- The turning disc of a motor's holding brake: clamped between two flat steel faces, it holds 46 N m.
- A friction ring, 104 mm outside and 84 mm inside, 1 mm thick, is glued to each side with 0.05 mm of glue.
- It slides on a hub with 26 teeth of module 2, 20°, 56 mm over the tips, each cut 0.1 mm thinner than standard at the pitch circle. Measured from the fixed friction face, the hub's teeth are full up to 2.9 mm and end at 3.7 mm.
- The clamped pack, rings included, is 4.9 mm thick; the rings are ground to this after gluing.
- Three posts stand round it; their inner edges lie 53 mm from the axis.
- It must move freely along the hub when released.
- One per motor, 6,000 a year.

The pack leaves 4.9 − 2 × 1.05 = 2.8 mm for the disc. I stamp it from C45 plate, broach the toothed hole and grind both faces, so that the rings lie flat and keep an even 1 mm when the pack is ground. The brake's air gap depends on the pack's 4.9 mm.

At 46 N m the 26 teeth carry 46 / 0.026 / 26 = 68 N each. Only 1.85 mm of the disc's thickness meets full hub teeth, so the flank pressure is about 10 MPa. That is low for C45 and needs no hardening.

The hole follows the hub's teeth with 0.1 mm of play on each flank. The disc then slides when the brake opens, at the price of about 0.4° of free movement when it is shut.

The outside is 104 mm, so the friction rings are backed to their edge and 1 mm remains to the posts.

The model, in CadQuery:

```python
"""Brake disc. z = 0 is its face towards the fixed friction face, 1.05 mm from it."""

from math import acos, cos, degrees, pi, radians, sin, tan
import cadquery as cq

DISC_D = 104
DISC_T = 2.8
HUB_MODULE = 2
HUB_TEETH = 26
HUB_D = HUB_MODULE * (HUB_TEETH + 2)


def turned(point, angle):
    """A point of the cross-section, turned about the shaft."""
    c, s = cos(radians(angle)), sin(radians(angle))
    return point[0] * c - point[1] * s, point[0] * s + point[1] * c


def tooth_gap(module, teeth, shift, backlash, over):
    """One involute gap about +x, from the root circle to past the tips: the corners of its upper flank."""
    pitch, angle = module * teeth / 2, radians(20)
    base, root, top = pitch * cos(angle), pitch - module * (1.25 - shift), pitch + module * (1 + shift) + over
    gap = (pi * module / 2 - 2 * shift * module * tan(angle) + backlash) / (2 * pitch)
    roll = lambda r: tan(acos(base / max(r, base))) - acos(base / max(r, base))
    first = max(base, root + 0.3 * module)
    return [turned((r, 0), degrees(gap + roll(r) - roll(pitch))) for r in (root, first, (first + top) / 2, top)]


def gap_solid(flank, height):
    mirrored = [(x, -y) for x, y in flank]
    return (
        cq.Workplane("XY")
        .moveTo(*mirrored[1])
        .lineTo(*mirrored[0])
        .lineTo(*flank[0])
        .lineTo(*flank[1])
        .threePointArc(flank[2], flank[3])
        .lineTo(flank[-1][0] + 1, 0)
        .lineTo(*mirrored[-1])
        .threePointArc(mirrored[2], mirrored[1])
        .close()
        .extrude(height)
    )


def hub(play, height):
    """The hub's teeth; with play, the hole that slides on them."""
    flank = tooth_gap(HUB_MODULE, HUB_TEETH, 0, 0.1 - 2 * play, 0.5)
    if play:
        flank = [(flank[1][0] - 0.1, flank[1][1] - 0.01), *flank[1:]]
    gap = gap_solid(flank, height).val()
    gaps = (
        cq.Workplane("XY")
        .polarArray(0, 180 / HUB_TEETH, 360, HUB_TEETH)
        .eachpoint(lambda loc: gap.moved(loc))
    )
    return cq.Workplane("XY").circle(HUB_D / 2 + 2 * play).extrude(height).cut(gaps)


result = cq.Workplane("XY").circle(DISC_D / 2).extrude(DISC_T).cut(hub(0.1, DISC_T))
```
